A push rod enters a vacuum housing through a bellows, and this piece guides it there.

The rod is ground steel, 11.95 mm in diameter, and moves 16.4 mm a stroke, some ten cycles a day. The guide sits in a steel ring. Measured from the ring's shoulder, the seat is 16.0 mm in diameter for 8 mm, then opens to 16.4. Behind the shoulder a 14.5 mm hole leads into the bellows.

A slanting link loads the rod sideways, with up to 200 N at the guide. Everything is in ultra-high vacuum and baked at 200 °C, so there is no oil or grease. The gas inside the bellows must be able to pump out past the guide. 400 pieces a year.

Dry running on steel in vacuum calls for phosphor bronze, turned from bar. The bush fills the 8 mm seat, and 200 N over 12 x 8 mm is about 2 MPa.

It is 16.06 mm outside, so it presses in with 0.06 of interference and needs no other fixing. The bore is made 12.06 mm. It closes by about as much on pressing, which leaves the rod roughly 0.05 mm of play on the diameter.

With so little play the bellows would empty very slowly, so one side of the bush has a flat, 1.1 mm deep in the seat. The flat lies 6.9 mm from the axis and the shoulder's hole has a radius of 7.25, so a gap of 0.35 mm stays open past the shoulder. The wall behind the flat is still 0.87 mm. All round edges have 0.3 mm chamfers to start the press and the rod.

CAD program (build123d, mm):

```python
"""Shaft bush."""

from build123d import *

BUSH_D = 16
BUSH_L = 8
BUSH_VENT = 1.1
BUSH_TIGHT = 0.06
SHAFT_D = 12
UP = (Align.CENTER, Align.CENTER, Align.MIN)

with BuildPart() as bush:
    Cylinder((BUSH_D + BUSH_TIGHT) / 2, BUSH_L, align=UP)
    Hole((SHAFT_D + BUSH_TIGHT) / 2)  # the bore closes as the bush is pressed in
    chamfer(bush.edges().filter_by(GeomType.CIRCLE), 0.3)
    split(bisect_by=Plane.YZ.offset(BUSH_D / 2 - BUSH_VENT), keep=Keep.BOTTOM)  # vents the bellows

result = bush.part
```
